- This shaft takes wheel torque from a chain sprocket inside a robot's hull to a cardan yoke outside.
- Positions run outward from the bearing's inner end face.
- Bearing: 25 mm bore, from 0 to 37, two inner rings that must be clamped together.
- Sprocket: hexagon bore 21 mm across flats, from −39 to −6. A 25 mm bore spacer ring fills −6 to 0. A 36 mm washer with an M8 countersunk screw closes the inner end.
- Shaft seal: for a 30 mm shaft, from 39.5 to 44.5. It is fitted after the shaft, from the yoke's end.
- Yoke: hexagon bore 21 mm, from 48 to 68, with an M6 set screw at 58. Its joint swings beyond 68.
- Load: 218 N m at peak, with a chain pull of 3.7 kN at −34.5; up to 73 rpm.
- Spray and grit reach the outer end.
- 600 a year.

Torque passes through two hexagons, 20.94 mm across flats, which slide into both bores without keys. At the peak the hexagon sees 218,000 / (0.188 × 20.94³) = 126 MPa in shear. The chain adds about 100 MPa of bending near the bearing. Quenched and tempered 42CrMo4 carries both with a good margin.

The shaft is turned from bar, the hexagons are milled, and the seats are ground. A 30 mm collar stops the bearing at 37. The shaft begins 0.5 mm inside the sprocket's face, so the M8 end screw clamps sprocket, spacer and both inner rings against the collar.

The same collar is the seal's running surface, hardened and ground for the lip. A 30 degree cone from 27.1 mm leads the seal on from the yoke's end. A drilled dimple takes the set screw, and the shaft ends 0.5 mm short of the swinging joint.

CAD program (CadQuery, mm):

```python
"""Inner shaft. z = 0 is its inner end, at -38.5 from the bearing's inner end face, and z points outward.
Places such as SHAFT_BEARING_X count from the robot's middle, where that face lies at 89."""

import math
import cadquery as cq

PITCH = {3: 0.5, 4: 0.7, 5: 0.8, 6: 1, 8: 1.25, 10: 1.5, 12: 1.75, 16: 2}
HULL_X = 100
HEXAGON, HEXAGON_PLAY = 21, 0.06  # across flats: it carries the torque from the sprocket into the yoke
HUB_BEARING = (25, 36, 52, 37)  # DAC25520037: bore, inner ring, outside, width
SHAFT_BEARING = HUB_BEARING  # the chain's peak pull of 3.7 kN puts 6.3 kN on one row, and the bearing bears over 30
SHAFT_D = 25
LAND_D = 30
SHAFT_BEARING_X = 89
SPROCKET_X = 50
SHAFT_START, ROUND_X, END_THREAD = SPROCKET_X + 0.5, (85, 136.5), 16  # the shaft is a hexagon outside these
DIMPLE_D = 6.5
DIMPLE_DEPTH = 4
HOUSING_L = 34
LAND_END, SEAL_LEAD = HULL_X + HOUSING_L, 30  # DIN 3760: a ground cone of 30 degrees leads the lip from d 27.1 onto the land
INNER_JOINT = 175
YOKE_THROAT = 18
YOKE_L = 38
SHAFT_END = INNER_JOINT - YOKE_THROAT - 0.5  # short of the yoke's throat, where the other yoke swings


def turned(*profile):
    """The solid of revolution about z of a profile of (radius, z)."""
    return cq.Workplane("XZ").polyline(profile).close().revolve(360, (0, 0), (0, 1))


def tapped(m, depth):
    """A blind tapped hole from z = 0 down: thread, three pitches of core hole, drill point."""
    core, floor = round(m - PITCH[m], 1) / 2, depth + 3 * PITCH[m]
    return turned((0, 0), (m / 2, 0), (m / 2, -depth), (core, -depth), (core, -floor), (0, -floor - 0.6 * core))


FLAT_R = (HEXAGON - HEXAGON_PLAY) / 2
YOKE_SCREW_Z = -(YOKE_L + YOKE_THROAT) / 2
SHOULDER_Z = SHAFT_BEARING_X + SHAFT_BEARING[3] - HULL_X
SLIP_R, SEAT_R, COLLAR_X = SHAFT_D / 2 - 0.015, SHAFT_D / 2 + 0.008, HULL_X + SHOULDER_Z  # the bearing's seat is m6
SHAFT_PROFILE = [(r, x - SHAFT_START) for r, x in (
    (FLAT_R - 0.5, SHAFT_START), (SLIP_R, SHAFT_START + 2.5), (SLIP_R, SHAFT_BEARING_X), (SEAT_R, SHAFT_BEARING_X + 1), (SEAT_R, COLLAR_X), (LAND_D / 2, COLLAR_X),
    (LAND_D / 2, LAND_END), (SLIP_R, LAND_END + (LAND_D / 2 - SLIP_R) / math.tan(math.radians(SEAL_LEAD))), (SLIP_R, SHAFT_END - 2.5), (FLAT_R - 0.5, SHAFT_END))]
DIMPLES = [INNER_JOINT + YOKE_SCREW_Z - SHAFT_START]

shaft = turned((0, 0), *SHAFT_PROFILE, (0, SHAFT_END - SHAFT_START))
for x, end in zip(ROUND_X, (SHAFT_START, SHAFT_END)):
    around_hexagon = (
        cq.Workplane("XY", origin=(0, 0, x - SHAFT_START))
        .transformed(rotate=(0, 0, 30))
        .circle(SHAFT_D)
        .polygon(6, 2 * FLAT_R / math.cos(math.radians(30)))
        .extrude(end - x)
    )
    shaft = shaft.cut(around_hexagon)

dimple = turned(
    (0, 0), (DIMPLE_D / 2, 0), (DIMPLE_D / 2, 0.3 * DIMPLE_D - DIMPLE_DEPTH), (0, -DIMPLE_DEPTH)
).rotate((0, 0, 0), (0, 1, 0), 90)
for z in DIMPLES:
    shaft = shaft.cut(dimple.translate((FLAT_R, 0, z)))

shaft = shaft.cut(tapped(8, END_THREAD).rotate((0, 0, 0), (1, 0, 0), 180))

result = shaft
```
